In a motor joint of a camera head, the rear bearing, 30 x 47 x 9, has to be carried inside a 76 mm bore that ends on a shoulder 74 across. Heights count from that shoulder: the motor's windings end 1 mm below it, the bearing lies from 1.5 to 10.5, a 53 mm nut turns directly above, and a circuit board is held on four M3 posts on a 64 mm circle. The preload pushes the bearing toward the motor, a crash stop adds 19 kN sideways, a harness and the motor's leads must pass on one side toward a port 22 mm wide in the bore's wall, and the piece must come out again for service; thirty are made a year.

A plain ring does this, turned from hollow aluminium bar so that seat and outside run true. It is 10.5 mm high and ends flush with the bearing. The outside is 76.05 for a press fit in the 76 mm bore. The bearing sits in 46.98 against a lip 1.5 mm high, and since the preload pushes the same way, it also holds the ring on its shoulder. 19 kN on 47 x 9 mm is 45 MPa, which the alloy stands.

A notch 22 mm wide, as wide as the port, is milled in from the rim to 27 mm from the axis. That leaves 3.5 mm of wall behind the bearing. The four M3 threads lie at 45° to the notch, clear of the cables. They carry the board's posts, and with those out they take a puller.

CAD program (build123d, mm):

```python
"""End shield. The shoulder on which it sits is at z = 55.5, and the motor lies below it. Pressed in with 2 kN before the housing meets its shaft; the bearings' preload keeps it on its shoulder, and its threads take a puller."""

import math
from build123d import *

REAR_BEARING, REAR_Z = (30, 47, 9), 57
SHIELD_D, SHIELD_Z, SHIELD_PRESS = 76, 55.5, 0.05
LOCK_NUT_Z = REAR_Z + REAR_BEARING[2]
CAP_PCD = 64
PORT_W = 22
NOTCH_X = 27
PRESS = 0.02  # interference of the bearings' fixed rings, on the diameter
PITCH = {3: 0.5, 4: 0.7, 5: 0.8, 6: 1, 8: 1.25, 10: 1.5, 12: 1.75}
UP = (0, 0, 1)
UNDER = (Align.CENTER, Align.CENTER, Align.MAX)


def sind(angle):
    return math.sin(math.radians(angle))


def cosd(angle):
    return math.cos(math.radians(angle))


def seat(point, up=UP):
    """A place on a face, with z out of the face."""
    return Plane(point, z_dir=up).location


def circle_of(pcd, count, z=0, start=0):
    return [(pcd / 2 * cosd(start + 360 * k / count), pcd / 2 * sind(start + 360 * k / count), z) for k in range(count)]


def patch(xs, ys, radius=0, mode=Mode.ADD):
    with Locations((sum(xs) / 2, sum(ys) / 2)):
        size = abs(xs[1] - xs[0]), abs(ys[1] - ys[0])
        RectangleRounded(*size, radius, mode=mode) if radius else Rectangle(*size, mode=mode)


def holes(points, d, depth, up=UP):
    with Locations(*[seat(p, up) for p in points]):
        Cylinder(d / 2, depth, align=UNDER, mode=Mode.SUBTRACT)


def tapped(points, d, depth, up=UP):
    """Blind threads, with the tap drill's run-out under them."""
    holes(points, d, depth, up)
    holes(points, round(d - PITCH[d], 1), depth + 3 * PITCH[d], up)


def turned(*points):
    """The half section of a round piece from (radius, z) or (radius, z, chamfer)."""
    with BuildSketch(Plane.XZ) as section:
        Polygon(*[p[:2] for p in points], align=None)
        for r, z, size in (p for p in points if len(p) == 3):
            chamfer(vertices().sort_by_distance((r, z, 0))[0], size)
    return section.sketch


r, bearing = (SHIELD_D + SHIELD_PRESS) / 2, (REAR_BEARING[1] - PRESS) / 2
with BuildPart() as shield:
    revolve(turned((bearing - 1.5, SHIELD_Z), (r, SHIELD_Z, 0.3), (r, LOCK_NUT_Z, 0.3), (bearing, LOCK_NUT_Z, 0.3), (bearing, REAR_Z), (bearing - 1.5, REAR_Z)), Axis.Z)
    with BuildSketch(Plane.XY.offset(SHIELD_Z)):
        patch((NOTCH_X, SHIELD_D), (-PORT_W / 2, PORT_W / 2), 4)  # way for the harness and the motor's leads
    extrude(amount=LOCK_NUT_Z - SHIELD_Z, mode=Mode.SUBTRACT)
    tapped(circle_of(CAP_PCD, 4, LOCK_NUT_Z, 45), 3, 7)

result = shield.part
```
